A toy robot looks as if it runs on tracks, but one small wheel on each side does the driving. Design the outer housing of that running gear. Ideally one design serves both sides. x runs outward from the robot's middle, y to the rear, z above the floor.

- Wheel: 22 mm across, axis at y 0, z 11, between x 43.9 and 49.4; its hub reaches x 50.
- A cover with motor and gears closes the inner side at x 31.6 to 33.1. A trough on it fills the wheel's slot from there to x 41.8. Gears and screws reach x 45.5.
- Screw tubes on the cover end at x 44.8, at y ±28.5, z 18.7. Their screws pull in two hub caps, 15.2 mm across with 5 mm D-shaped posts.
- The torso's skirt hangs over it at z 35.1 out to x 40, notched to z 36.6 in the middle.
- Outer limit x 65.
- The robot balances on two wheels: catch its rocking fore and aft, and pass a 1 mm mat edge.
- It takes the first blow in a 0.75 m fall. The lowered arm rests on it.
- 200,000 a year, two per toy.

The housing is two dummy drums, 33 mm across and centred on the screw tubes, with a waist between them. It is the same fore and aft, so the left one turned half round is the right one, and a single mould makes both.

It is ABS, for gloss and toughness, with main walls of about 1.5 mm. The drums are barrel-shaped, so the mould parts on their crest at x 44.8 and both sides draft from there.

A rounded nub under each drum stands 0.9 mm over the floor. It limits the rocking to under 2° and takes over from the tyre in a flat landing. A 2 mm mat edge will catch it.

The wheel's slot leaves about 0.5 mm round the tyre. D-shaped holes in the drums keep the hub caps from turning while their screws clamp the shell from inside, so no screw shows.

CAD program (FreeCAD, mm):

```python
"""Pod shell."""

import math

import FreeCAD as App
import Part
from FreeCAD import Vector

DRAFT, SLIM_DRAFT = 1, 0.6  # degrees; the slim one on ribs, bores and faces that fit
X = Vector(1, 0, 0)
Y = Vector(0, 1, 0)
Z = Vector(0, 0, 1)
POD_X, POD_MOUTH, POD_CREST, POD_FACE = 31.6, 32.3, 44.8, 57
DRUM_Y, DRUM_Z, DRUM_R, DRUM_BORE, DRUM_FLOOR = 28.5, 18.7, 16.5, 14.9, 53.5
WAIST = [(24, 4.2), (24, 33.2), (12.1, 33.2), (9, 36.3)]  # half of it: y, z
WAIST_BORE = [(24, 5.6), (24, 31.8), (11.6, 31.8), (8.5, 34.9)]
UPPER_X, PANEL_X, HUB_Z, BOLT = 46.5, 52.6, 23.2, (7.1, 32.3)
NUB_Y, NUB_CLEAR = 29.5, 0.9
CAP_POST = 5
CAP_FLAT = 2
TYRE_D = 22
WHEEL_W = 5.5
WHEEL_X = 43.9
AXLE = (0, TYRE_D / 2)
WELL_R = 11.5


def peg(at, way, d, length, draft=SLIM_DRAFT):
    """A boss or a hole, d across at its start, which narrows by the draft; a negative draft widens it."""
    return Part.makeCone(d / 2, d / 2 - length * math.tan(math.radians(draft)), length, at, way)


def turned(at, way, profile):
    """A solid of revolution from corners (radius, height); a corner of four numbers is reached on an arc through the last two."""
    out = Z if way == X else X

    def spot(r, h):
        return at + out * r + way * h

    edges = []
    for a, b in zip(profile, [*profile[1:], profile[0]]):
        if len(b) > 2:
            edges.append(Part.Arc(spot(*a[:2]), spot(*b[2:]), spot(*b[:2])).toShape())
        else:
            edges.append(Part.LineSegment(spot(*a[:2]), spot(*b)).toShape())
    return Part.Face(Part.Wire(edges)).revolve(at, way, 360)


def spherical(r, rim, centre):
    """The corner of a turned profile that ends a spherical dome or dish on the axis; r and rim are where it starts."""
    rise = centre - rim
    ball = (r * r + rise * rise) / (2 * rise)
    return 0, centre, r / 2, centre - ball + math.copysign(math.sqrt(ball * ball - r * r / 4), rise)


def at_x(x, outline):
    """A face at x from its corners (y, z)."""
    points = [Vector(x, y, z) for y, z in outline]
    return Part.Face(Part.makePolygon([*points, points[0]]))


def at_y(y, outline):
    """A face at y from its corners (x, z)."""
    points = [Vector(x, y, z) for x, z in outline]
    return Part.Face(Part.makePolygon([*points, points[0]]))


def drafted(face, way, length, draft):
    """A prism on a face, which narrows by the draft."""
    end = face.makeOffset2D(-length * math.tan(math.radians(draft)), join=2).Wires[0]
    end.translate(way * length)
    return Part.makeLoft([face.OuterWire, end], True, True)


def whole(half):
    """A symmetric outline from the corners of one half."""
    return [*half, *((-u, v) for u, v in reversed(half))]


def drums(x):
    return [Vector(x, s * DRUM_Y, DRUM_Z) for s in (1, -1)]


def pod_room():
    """The inside of the pod's shell."""
    mouth = POD_X - 0.6
    room = drafted(at_x(mouth, whole(WAIST_BORE)), X, PANEL_X - 1.7 - mouth, SLIM_DRAFT)
    upper = at_y(-30, [(UPPER_X - 1.4, 19.8), (PANEL_X, 18.2), (PANEL_X, 45), (UPPER_X - 1.4, 45)])
    room = room.cut(upper.extrude(Y * 60))
    room = room.fuse(peg(Vector(POD_CREST - 1, 0, HUB_Z), X, 13.9, 7.3, 2)).removeSplitter()
    floor = DRUM_FLOOR - 1.2
    for at in drums(0):
        room = room.fuse(turned(at, X, [(0, mouth), (DRUM_BORE, mouth), (DRUM_BORE - 0.25, floor), (13.8, 55.3),
                                        (12.7, 55.3), (12.6, floor), (0, floor)])).removeSplitter()
    return room


def wheel_well():
    return peg(Vector(POD_X - 0.6, *AXLE), X, 2 * WELL_R + 0.3, WHEEL_X + WHEEL_W + 1.1 - POD_X)


def cap_key(at, grow):
    """A round face with a flat on top."""
    r, flat = CAP_POST / 2 + grow, CAP_FLAT + grow
    half = math.sqrt(r * r - flat * flat)
    left, right = at + Vector(0, -half, flat), at + Vector(0, half, flat)
    return Part.Face(Part.Wire([Part.Arc(left, at - Z * r, right).toShape(), Part.LineSegment(right, left).toShape()]))


waist = at_x(POD_CREST, whole(WAIST))
shell = drafted(waist, X, PANEL_X - POD_CREST, DRAFT)
shell = shell.fuse(drafted(waist, -X, POD_CREST - POD_MOUTH, DRAFT)).removeSplitter()
upper = at_y(-30, [(UPPER_X, 21.3), (PANEL_X, 19.9), (PANEL_X, 45), (UPPER_X, 45)])
shell = shell.cut(upper.extrude(Y * 60))

# the saddle on top
corners = [Vector(POD_CREST, y, z) for y, z in [(-5.8, 38.6), (-7.8, 35.6), (7.8, 35.6), (5.8, 38.6)]]
seat = Part.Arc(corners[-1], Vector(POD_CREST, 0, 37.6), corners[0]).toShape()
saddle = Part.Face(Part.Wire([*Part.makePolygon(corners).Edges, seat]))
shell = shell.fuse(drafted(saddle, X, 1, 8)).removeSplitter()
shell = shell.fuse(drafted(saddle, -X, 4.6, DRAFT)).removeSplitter()

# mock links with their bolts, and the hub between them
for s in (1, -1):
    link = drafted(at_x(UPPER_X, [(-6, -1.45), (6, -1.45), (6, 1.45), (-6, 1.45)]), X, 0.8, 10)
    link.rotate(Vector(0, 0, 0), X, -s * 35)
    link.translate(Vector(0, s * (BOLT[0] + 5), BOLT[1] - 3.5))
    shell = shell.fuse(link).removeSplitter()
    bolt = turned(Vector(UPPER_X, s * BOLT[0], BOLT[1]), X,
                  [(0, -1), (2.85, -1), (2.8, 0.8), (2.4, 1.2), (1.5, 1.2), spherical(1.5, 1.2, 2.4)])
    shell = shell.fuse(bolt).removeSplitter()
hub = Vector(0, 0, HUB_Z)
shell = shell.fuse(turned(hub, X, [(0, 46), (8.5, 46), (8.2, 51.6), (6.8, 53.5), (4.6, 53.5), (4.4, 52.6),
                                   (2.4, 52.6), (2.2, 53.5), (0, 53.5)])).removeSplitter()
shell = shell.cut(turned(hub, X, [(2.4, 52.3), (4.4, 52.3), (4.6, 53.6), (2.2, 53.6)]))
shell = shell.cut(turned(Vector(PANEL_X + 4.3, 0, 9.6), Y, [(0, -12.3), (5, -7.3, 3, -11.3), (5, 7.3), (0, 12.3, 3, 11.3)]))

# the drums: barrel, grooved rim, recess and the ring round the hub cap
for at in drums(0):
    drum = turned(at, X, [(0, POD_MOUTH), (15.4, POD_MOUTH), (16, POD_MOUTH + 0.8, 15.8, POD_MOUTH + 0.25),
                          (DRUM_R, POD_CREST, 16.3, 38.7), (15.3, 56.1, 16.15, 50.5),
                          (14.3, POD_FACE, 15, 56.75), (14, POD_FACE), (13.85, POD_FACE - 0.4), (13.25, POD_FACE - 0.4), (13.1, POD_FACE),
                          (11.4, POD_FACE), (11.2, DRUM_FLOOR), (9.6, DRUM_FLOOR), (9.4, 55.3), (8.3, 55.3), (8.1, DRUM_FLOOR), (0, DRUM_FLOOR)])
    shell = shell.fuse(drum).removeSplitter()
for s in (1, -1):  # the nubs that it rocks onto
    nub = turned(Vector(POD_CREST, s * NUB_Y, NUB_CLEAR + 2.6), X, [(0, -1.4), (1.2, -1.4), (1.2, 1.4, 2.6, 0), (0, 1.4)])
    shell = shell.fuse(nub).removeSplitter()

room = pod_room()
for at in drums(POD_CREST):
    room = room.cut(peg(at, X, CAP_POST + 2.6, 9, -SLIM_DRAFT))
shell = shell.cut(room)
shell = shell.cut(wheel_well())
for at in drums(DRUM_FLOOR):
    shell = shell.cut(drafted(cap_key(at, 0.08), -X, DRUM_FLOOR - POD_CREST, SLIM_DRAFT))

result = shell.removeSplitter()
Part.show(result)
```
